- The soft gripping end of a prosthetic finger.
- Datum: the finger's middle joint; z to the tip, y to the gripping side.
- Carrier: rigid segment, 12.4 mm wide where it ends at z 21. A wedge stands on from there to z 30, 4 mm wide, 6.6 mm deep at the root and 2.8 mm at the end, its gripping face at y 3.6.
- That face runs back along the segment to z 8.5 and has a pocket 7 mm wide in it.
- In a pinch the thumb's pad meets the finger on a plane leaning about 28° toward the nail side.
- Loads: 20 N in a pinch, 32 N at most.
- Skin oils, washing, -5 to 45 °C. 2,400 a year.

Small things slip when two round tips touch at a point. The pulp therefore slopes 28° toward the nail and lies flat on the thumb's pad.

NBR stands skin oil and grips well, and the piece is moulded because it is closed all round with a blind socket inside. The socket slides over the carrier's wedge, so the bond works in shear on its flanks and a sideways pull cannot peel the tip off a flat face.

Beyond z 21 the rubber goes right round the finger. On the gripping side it runs back as a tongue to z 8.5, which covers the carrier's pocket and gives a soft face for larger objects. The pulp is about 5.4 mm thick at its fullest, and 6.5 mm of rubber stands ahead of the wedge for knocks on the end.

CAD program (CadQuery, mm):

```python
"""Fingertip."""

import math
import cadquery as cq

DRAFT = 1.5
DISTAL_ROWS = [(6.5, -6.8, 6.8, -6.9, 6.4, 2.5), (14, -6.6, 6.6, -6.6, 6.4, 2.4), (21, -6.2, 6.2, -6.1, 7.4, 2.3), (26.5, -5.7, 5.7, -4.7, 9, 2.4), (29, -5.5, 5.5, -3.8, 8.6, 2.4),
               (36.5, -4.8, 4.8, -1.1, 4.6, 2.6)]  # the pulp slopes 28 degrees toward the nail, and so lies flat on the thumb's
TIP_SEAM, TIP_FLOOR, TIP_DOME = 21, 3.6, 3.5
BLADE = (4, (-3.4, TIP_FLOOR), (0.8, TIP_FLOOR), 9)  # carries the rubber tip: width, y at its root and at its end, length
PAD = 2.8  # the fullness of its gripping side


def plus(a, b, times=1):
    return tuple(u + times * v for u, v in zip(a, b))


def last_before(places, place):
    """The index of the last of the rising places that is not beyond the place."""
    return sum(p <= place for p in places) - 1


def running_total(steps):
    """The sums of the steps so far, from 0."""
    run = [0]
    for step in steps:
        run.append(run[-1] + step)
    return run


def between(rows, places, place):
    """The row at a place, on curves that pass through the given rows and never overshoot them."""
    rates = [[(v - u) / (q - p) for u, v in zip(a, b)] for a, b, p, q in zip(rows, rows[1:], places, places[1:])]
    slopes = [rates[0], *([2 * p * q / (p + q) if p * q > 0 else 0 for p, q in zip(a, b)] for a, b in zip(rates, rates[1:])), rates[-1]]
    k = min(max(last_before(places, place), 0), len(rows) - 2)
    h = places[k + 1] - places[k]
    t = (place - places[k]) / h
    return [(1 + 2 * t) * (1 - t) ** 2 * a + t * (1 - t) ** 2 * h * p + t * t * (3 - 2 * t) * b + t * t * (t - 1) * h * q for a, b, p, q in zip(rows[k], rows[k + 1], slopes[k], slopes[k + 1])]


def row_at(rows, z):
    return between(rows, [r[0] for r in rows], z)


def arch(x0, x1, height, fullness, count):
    """Points (x, height) at even steps along a full arch, whose sides lean in by the draft."""
    rise = [(t, abs(math.sin(t)) ** (2 / fullness)) for t in (k * math.pi / 600 for k in range(601))]
    fine = [((x0 + x1) / 2 + ((x1 - x0) / 2 - abs(height) * r * math.tan(math.radians(DRAFT))) * math.copysign(abs(math.cos(t)) ** (2 / fullness), math.cos(t)), height * r) for t, r in rise]
    run = running_total(math.dist(a, b) for a, b in zip(fine, fine[1:]))
    points = [(x1, 0)]
    for k in range(1, count):
        s = run[-1] * k / count
        i = last_before(run, s)
        points.append(plus(fine[i], plus(fine[i + 1], fine[i], -1), (s - run[i]) / (run[i + 1] - run[i])))
    return [*points, (x0, 0)]


def curve(points, z, y=0):
    """A smooth edge through an arch's points, standing on y."""
    step, lean = math.dist(points[0], points[1]), math.tan(math.radians(DRAFT))
    ways = [cq.Vector(-lean, way * math.copysign(1, points[1][1]), 0) * step for way in (1, -1)]
    return cq.Edge.makeSpline([cq.Vector(x, y + h, z) for x, h in points], tangents=ways, parameters=list(range(len(points))), scale=False)


def section(row, palm):
    z, x0, x1, y0, y1, n = row
    y = (y0 + y1) / 2
    return cq.Wire.assembleEdges([curve(arch(x0, x1, edge - y, full, 12), z, y) for edge, full in ((y0, n), (y1, palm))])


def limb(rows, dome, palm, steps=14):
    """A smooth solid along z through rows. dome: the depth over which its far end closes; palm: the fullness on the +y side."""
    end, cap = rows[-1][0], []
    for f in (0.12, 0.25, 0.4, 0.55, 0.7, 0.82, 0.92, 0.98, 1):
        z, x0, x1, y0, y1, n = row_at(rows, end - dome * (1 - math.sqrt(1 - f * f)))
        x, y = (x0 + x1) / 2, (y0 + y1) / 2
        cap.append((z, x + (x0 - x) * f, x + (x1 - x) * f, y + (y0 - y) * f, y + (y1 - y) * f, n))
    rows = [*rows[:-1], *cap[::-1]]
    run = running_total(math.hypot(b[0] - a[0], max(abs(v - u) for u, v in zip(a[1:5], b[1:5]))) for a, b in zip(rows, rows[1:]))
    return cq.Workplane(obj=cq.Solid.makeLoft([section(between(rows, run, run[-1] * k / steps), palm) for k in range(steps + 1)]))


def rubber_zone():
    """Where the last segment is rubber: all round beyond the seam, and along its gripping side."""
    heel = DISTAL_ROWS[0][0] + 2
    return (
        cq.Workplane("YZ")
        .polyline([(-12, TIP_SEAM - 0.3), (TIP_FLOOR, TIP_SEAM), (TIP_FLOOR, heel), (14, heel - 0.3), (14, 45), (-12, 45)])
        .close()
        .extrude(12, both=True)
    )


def blade():
    """The wedge that carries the rubber tip."""
    width, root, tip, long = BLADE
    side = (
        cq.Workplane("YZ")
        .polyline([(root[0], TIP_SEAM - 1), (root[1], TIP_SEAM - 1), (tip[1], TIP_SEAM + long), (tip[0], TIP_SEAM + long - 0.3)])
        .close()
        .extrude(10, both=True)
        .edges(cq.selectors.NearestToPointSelector((0, tip[0], TIP_SEAM + long - 0.3)))
        .fillet(1)
    )
    # a block that narrows all round toward -y
    drafted = cq.Workplane("XZ", origin=(0, TIP_FLOOR + 1, 22.5)).rect(width, 45).extrude(TIP_FLOOR + 7, taper=1)
    return side.intersect(drafted)


result = limb(DISTAL_ROWS, TIP_DOME, PAD, steps=24).intersect(rubber_zone()).cut(blade())
```
